The bracket closes the rear of a servo motor and carries rear bearing, brake and encoder. Datum: shaft axis and the housing's rear face, z rearward; 100,000 a year, at 100 °C.

- Outline: 80 mm square, corners recessed to 25.3 mm from the centre planes.
- Housing: bore 75.4 mm, watertight joint, M4 threads at (22, 35.3) and every 90°, 2 mm dowel at (-15.5, -37.2).
- Bearing 35 x 11 mm from z -1.5, carrying 200 N. It slides against a 1.5 mm wave washer behind it and must not creep.
- Brake: 68 mm round, rear face at z -2, M3 threads at radius 31.2 (60°, 180°, 300°), 3.7 N m.
- Encoder seat: on z 2.5, register 41 mm, M3 screws at radius 27 (0°, 120°, 240°).
- Cover: gasket face z 5.5, bore 71.4 mm, stops z 7.5, M4 screws at (-22, 35.3) and every 90°.
- A 20 mm hub passes through.

Five neighbours have to share one axis, so the bracket is one A380 die casting with its seats turned afterwards.

A 75.32 mm spigot, 6 mm long, centres it in the housing. Its groove, 73.1 mm at the root, squeezes a 1.5 mm O-ring by 23%. Inside the spigot a 68.2 mm recess takes the brake against a 4.5 mm web. The brake's 3.7 N m puts only 40 N on each M3 screw.

The bearing bore is 35.02 mm and opens further when hot. A second O-ring, in a 37.5 mm groove, centres the ring and resists creep while letting it slide. The boss round it is 41 mm, which leaves 1.75 mm over the groove and serves as the encoder's register. A 2 mm end wall holds the wave washer; its 24 mm hole lets the hub through.

At the rear a 71.2 mm lip stands 2 mm above the gasket face. It centres the cover and meets its stops.

The model, in CadQuery:

```python
"""Rear bracket. z runs rearward from the motor's front flange face; the housing's rear face, the brief's datum, is at z = 105."""

from math import radians, tan
import cadquery as cq

FRAME = 80
HALF = FRAME / 2
RECESS = 25.3
RECESS_R = 7.5
LOBE_R = 1.2
SLIDE_DRAFT = 1.5
HOUSING_END, BRACKET_END, LENGTH = 105, 110.5, 136
BRACKET_HALF = 39.8
DRAFT = 1
CORE_DRAFT = 2
LEAD_IN = 0.5
SPIGOT_D = 75.4


def quarter_turns(x, y):
    """The point and its three copies, each a quarter turn further about z."""
    return [(x, y), (-y, x), (-x, -y), (y, -x)]


TIE, TIE_D, TIE_CLEAR = (22, 35.3), 4, 4.3
BRACKET_SCREWS = quarter_turns(TIE[0], TIE[1])
COVER_SCREWS = quarter_turns(-TIE[0], TIE[1])
DOWEL, DOWEL_D, DOWEL_L = (-15.5, -37.2), 2, 6
SPIGOT_PLAY = 0.08
NEST_PLAY = 0.2
BRAKE_D = 68
BRAKE_END = 103
BRAKE_SCREWS = 3
BRAKE_SCREW_R = 31.2
MOUNT_A = 60
SPIGOT_Z, WEB_END, RIM_R, LIP_R, LIP_END = 99, 107.5, 34.6, 35.6, 112.5
O_RING, O_GROOVE_Z, O_GROOVE_W = (73, 1.5), 101.1, 2
REAR_BEARING, REAR_BEARING_Z = (15, 35, 11, 21.4), 103.5
WAVE = (28, 34.5, 0.4, 1.5)  # bore, outside, strip, fitted height
WAVE_Z = REAR_BEARING_Z + REAR_BEARING[2]
REAR_BOSS_D, REAR_BOSS_END, REAR_HOLE_D = 41, 118, 24
CREEP_GROOVE_D = 37.5
CREEP_GROOVE_Z = 108
SEAT_SCREW_R = 27
SEAT_SCREW_A = 120
ENCODER_SCREWS = 3
M3_CLEAR = 3.4


def level(z):
    return cq.Workplane("XY", origin=(0, 0, z))


def turned(points):
    """A closed outline of (radius, z) corners, revolved about z."""
    return cq.Workplane("XZ").polyline(points).close().revolve(360, (0, 0, 0), (0, 1, 0))


def frame_section(half):
    """The square with four recessed corners that housing, bracket and cover share."""
    less, lean = HALF - half, tan(radians(SLIDE_DRAFT))
    root = (RECESS + HALF * lean) / (1 + lean) - less
    quarter = [(half, RECESS - less), (root, root), (RECESS - less, half)]
    points = [quarter_turns(*p)[k] for k in range(4) for p in quarter]
    reach = root + 1
    roots = cq.selectors.BoxSelector((-reach, -reach, -1), (reach, reach, 1))
    return (
        cq.Sketch()
        .polygon([*points, points[0]])
        .vertices(-roots)
        .fillet(LOBE_R)
        .reset()
        .vertices(roots)
        .fillet(RECESS_R + less)
        .reset()
    )


def bracket_rear():
    """The rear side of the bracket: the gasket's face, the lip that centres the cover, and the recess inside it."""
    lean = tan(radians(CORE_DRAFT))
    recess = turned([(0, WEB_END), (RIM_R - (LIP_END - WEB_END) * lean, WEB_END), (RIM_R, LIP_END), (0, LIP_END)])
    return (
        level(HOUSING_END)
        .placeSketch(frame_section(BRACKET_HALF))
        .extrude(BRACKET_END - HOUSING_END, taper=DRAFT)
        .union(level(BRACKET_END).circle(LIP_R).extrude(LIP_END - BRACKET_END))
        .cut(recess)
        .edges()
        .filter(lambda e: abs(e.Center().z - WEB_END) < 1e-3)
        .fillet(0.5)
    )


def bracket_front():
    """The turned front of the bracket as (radius, z) corners: spigot, and bores from the mouth inward."""
    spigot, root, nest, seat = (SPIGOT_D - SPIGOT_PLAY) / 2, O_RING[0] / 2 + 0.05, (BRAKE_D + NEST_PLAY) / 2, (REAR_BEARING[1] + 0.02) / 2
    outside = [(spigot - 0.4, SPIGOT_Z), (spigot, SPIGOT_Z + 0.8), (spigot, O_GROOVE_Z), (root, O_GROOVE_Z), (root, O_GROOVE_Z + O_GROOVE_W),
               (spigot, O_GROOVE_Z + O_GROOVE_W), (spigot, HOUSING_END)]
    inside = [(nest + LEAD_IN, SPIGOT_Z), (nest, SPIGOT_Z + LEAD_IN), (nest, BRAKE_END), (seat + LEAD_IN, BRAKE_END), (seat, BRAKE_END + LEAD_IN),
              (seat, WAVE_Z + WAVE[3]), (REAR_HOLE_D / 2, WAVE_Z + WAVE[3]), (REAR_HOLE_D / 2, REAR_BOSS_END)]
    return outside, inside


outside, inside = bracket_front()
# bearing boss, which centres the encoder seat
boss = level(WEB_END).circle(REAR_BOSS_D / 2).extrude(REAR_BOSS_END - WEB_END).edges(">Z").chamfer(LEAD_IN)
bracket = (
    bracket_rear()
    .union(turned([(0, SPIGOT_Z), *outside, (0, HOUSING_END)]))
    .union(boss)
    .cut(turned([(0, SPIGOT_Z), *inside, (0, REAR_BOSS_END)]))
    .cut(level(CREEP_GROOVE_Z).circle(CREEP_GROOVE_D / 2).extrude(O_GROOVE_W))
    .cut(level(0).pushPoints(BRACKET_SCREWS).circle(TIE_CLEAR / 2).extrude(LENGTH))
    .cut(level(0).pushPoints(COVER_SCREWS).circle(TIE_D / 2).extrude(LENGTH))
    .cut(level(0).polarArray(BRAKE_SCREW_R, MOUNT_A, 360, BRAKE_SCREWS).circle(M3_CLEAR / 2).extrude(LENGTH))
    .cut(level(0).polarArray(SEAT_SCREW_R, SEAT_SCREW_A, 360, ENCODER_SCREWS).circle(3 / 2).extrude(LENGTH))
    .cut(level(HOUSING_END).pushPoints([DOWEL]).circle(DOWEL_D / 2 + 0.05).extrude(DOWEL_L / 2 + 0.5))
)

result = bracket
```
